A belt turns a robot's tool shaft through this pulley, which is screwed to the end of a rotating ball-spline nut. Heights count from the nut's end face, away from the nut.

- Nut: 43.5 mm across, six M4 threads 8 mm deep on a 33 mm circle. Its fixed ring lies 9 mm behind the face and carries screw heads 4 mm high on a 64 mm circle.
- Shaft through the middle: 20 mm.
- Belt: HTD 5M, 25 mm wide, 50 teeth, lying between heights −3 and 22.
- A flange closes the outer end at height 22.5, centred on a 44 mm spigot 1.5 mm high and held by four M4 on 60 mm. It also keeps the belt on at that end; towards the nut, a rim on the belt's small pulley does.
- Peak torque 18 N·m, 417 rpm. At the end stop the flange pushes the pulley against the nut with 1,200 N or more.
- 300 a year.

Most of the belt's width lies beyond the nut, but 3 mm of it lies behind the nut's face. The pulley therefore reaches back over the nut as a cup, 4 mm deep and 43.53 mm across, which also centres it. A deeper cup would near the ring's screws: 9 − 4 − 4 leaves 1 mm.

It is turned from 6061 and toothed on the mill, with teeth over its whole 26.5 mm length. There is no rim of its own, because the flange and the small pulley's rim do that work.

Six M4 heads sit in 8 mm counterbores below the flange. At peak each screw carries 18 / 0.0165 / 6 = 182 N by friction. Under the heads 14 mm of metal remains, and the stop's push goes through solid metal to the nut. A 44 mm recess, 2 mm deep, takes the flange's spigot. The bore is 21 mm, clear of the shaft.

CAD program (FreeCAD, mm):

```python
"""Spline pulley."""

import math

import FreeCAD as App
import Part
from FreeCAD import Vector

PITCH = {3: 0.5, 4: 0.7, 5: 0.8, 6: 1, 8: 1.25, 12: 1, 15: 1}  # M12 and M15 are fine threads
CLEAR = {3: 3.4, 4: 4.5, 5: 5.5}
LEAD_IN = 0.5


def circle_of(d, count, start=0):
    return [(d / 2 * math.cos(a), d / 2 * math.sin(a)) for a in (math.radians(start + 360 * k / count) for k in range(count))]


SHAFT = 20
NUT = 43.5
NUT_PULLEY_SCREWS = circle_of(33, 6)
BELT_PITCH = 5
PITCH_LINE = 0.57
GROOVE = 3.2
GROOVE_SUNK = 0.55
TIP_RADIUS = 0.45
RIB_H = 1.5
NUT_TEETH_H = 19
SPLINE_TEETH = (20, 50)


def pitch_d(teeth):
    return teeth * BELT_PITCH / math.pi


def tip_d(teeth):
    return round(pitch_d(teeth) - 2 * PITCH_LINE, 2)


NUT_PULLEY_H = NUT_TEETH_H + RIB_H
SPLINE_CUP = 4
FLANGE_SPIGOT = 44
FLANGE_SUNK = 2
SPLINE_FACE = NUT_PULLEY_H + FLANGE_SUNK  # z counts from the nut's end face, away from the nut; here the flange bears

# Holes: spots, z of the face, diameter, depth
FLANGE_SCREWS = circle_of(60, 4, 45)
FLANGE_HOLES = [
    (FLANGE_SCREWS, SPLINE_FACE, 4, 8),
    (FLANGE_SCREWS, SPLINE_FACE, 4 - PITCH[4], 8 + 2 * PITCH[4]),
]
NUT_PULLEY_HOLES = [
    (NUT_PULLEY_SCREWS, NUT_PULLEY_H, 8, 6.5),
    (NUT_PULLEY_SCREWS, NUT_PULLEY_H - 6.5, CLEAR[4], NUT_PULLEY_H - 6.5),
]


def rim_d(teeth):
    """A pulley's diameter before its teeth are cut."""
    return round(tip_d(teeth)) + 4


def turned(point, angle):
    """A point turned about the z axis."""
    return App.Rotation(Vector(0, 0, 1), angle).multVec(point)


def tip_centre(teeth):
    """The centre of the radius that leads from the gap on +x to the next tooth's tip."""
    gap, centre, apart = tip_d(teeth) / 2 - GROOVE_SUNK, tip_d(teeth) / 2 - TIP_RADIUS, GROOVE / 2 + TIP_RADIUS
    return turned(Vector(centre, 0, 0), math.degrees(math.acos((gap**2 + centre**2 - apart**2) / (2 * gap * centre))))


def chamfered(points):
    """Points (diameter, z); a third number breaks that corner."""
    out = []
    for before, point, after in zip(points[-1:] + points[:-1], points, points[1:] + points[:1]):
        here = Vector(point[0] / 2, 0, point[1])
        if len(point) == 2:
            out.append(here)
            continue
        for other in (before, after):
            way = (Vector(other[0] / 2, 0, other[1]) - here).normalize()
            out.append(here + way * point[2])
    return out


def section(points):
    """Half the section of a round piece, from points (diameter, z)."""
    corners = chamfered(points)
    return Part.Face(Part.makePolygon(corners + corners[:1]))


def drill(piece, patterns):
    """Cuts holes from a part."""
    for spots, at, d, depth in patterns:
        piece = piece.cut([Part.makeCylinder(d / 2, depth, Vector(x, y, at - depth)) for x, y in spots])
    return piece


def tooth_outline(teeth):
    """Round gaps that flare into the tips."""
    radius, corner = tip_d(teeth) / 2, tip_centre(teeth)
    gap = Vector(radius - GROOVE_SUNK, 0, 0)
    inward, outward = (gap - corner).normalize(), Vector(corner).normalize()
    flank = [corner + way * TIP_RADIUS for way in (inward, (inward + outward).normalize(), outward)]
    other = [Vector(point.x, -point.y, 0) for point in flank[::-1]]
    arcs = [
        other,
        (other[2], gap - Vector(GROOVE / 2, 0, 0), flank[0]),
        flank,
        (flank[2], turned(Vector(radius, 0, 0), 180 / teeth), turned(other[0], 360 / teeth)),
    ]
    edges = [Part.Arc(*[turned(point, 360 * k / teeth) for point in arc]).toShape() for k in range(teeth) for arc in arcs]
    return Part.Face(Part.Wire(edges))


def pulley(points, teeth, low, high, patterns):
    """A turned blank, with teeth cut between two heights."""
    blank = section(points).revolve(Vector(0, 0, 0), Vector(0, 0, 1), 360)
    toothed = tooth_outline(teeth).translated(Vector(0, 0, low)).extrude(Vector(0, 0, high - low))
    return drill(blank.common(toothed), patterns)


def spline_pulley_section():
    """Its cup centres it on the nut; the stop flange is its rib."""
    cup, rim = NUT + 0.03, rim_d(SPLINE_TEETH[1])
    return [(cup, -SPLINE_CUP, LEAD_IN), (rim, -SPLINE_CUP), (rim, SPLINE_FACE), (FLANGE_SPIGOT, SPLINE_FACE, LEAD_IN), (FLANGE_SPIGOT, NUT_PULLEY_H),
            (SHAFT + 1, NUT_PULLEY_H), (SHAFT + 1, 0, LEAD_IN), (cup, 0)]


result = pulley(spline_pulley_section(), SPLINE_TEETH[1], -SPLINE_CUP, SPLINE_FACE, NUT_PULLEY_HOLES + FLANGE_HOLES)
Part.show(result)
```
